On a short circuit, a sliding armature in the coil of a circuit breaker drives a push pin that trips the mechanism. Distances x are in mm along the axis from the face of the fixed core.

- Plastic tube: bore narrows from 6.4 at x = 2.9 to 6.17 at its closed end, x = 13.9
- Air gap at rest: 2.9; stroke 2.8
- Push pin: head 3.08 diameter and 1.5 long, moves with the armature; its shoulder, 5.1 ahead of the head's back, must meet the core while 0.1 of gap remains
- Return spring: 2.7 outside, between the core and the pin's head; 6.4 long at rest, 2.3 when solid
- Yoke: its far plate surrounds the tube from x = 12.1 to 13.6 and feeds the flux in
- Coil: 14.5 turns, trips at 80 A AC
- Slides freely without lubrication
- 2,000,000 a year

Pull is weakest at rest, so the armature should fill the flux path there. It is 11 mm long, from the air gap to the tube's closed end, and so passes right through the yoke's far plate. At 6 mm diameter it keeps about 0.09 mm to the tube all round at the narrow end.

A cup in the front, 3 mm wide and 5 mm deep, takes the pin's head as a press fit and 3.5 mm of the spring. The depth also sets the pin's shoulder 0.1 mm ahead of the armature's face, so the armature can't stick to the core. With the gap closed, the spring still has 3.6 mm, above its solid 2.3 mm.

The ring left round the cup is 21 mm². At the peak of 80 A the gap carries 4π×10⁻⁷ × 1,640 / 0.0029 = 0.7 T, well within what soft steel takes.

A plain cup suits cold heading: one blow forms it from soft, low-carbon wire. Nickel plating protects it from rust.

CAD program (CadQuery, mm):

```python
"""Armature. z = 0 is its front face, which lies at x = 2.9 at rest; +z points away from the core, as x does."""

import cadquery as cq

ARMATURE_D, ARMATURE_L, CUP_D, CUP_DEPTH = 6, 11, 3, 5

result = (
    cq.Workplane("XY")
    .circle(ARMATURE_D / 2)
    .extrude(ARMATURE_L)
    .faces(">Z")
    .chamfer(0.3)
    .cut(cq.Workplane("XY").circle(CUP_D / 2).extrude(CUP_DEPTH))
)
```
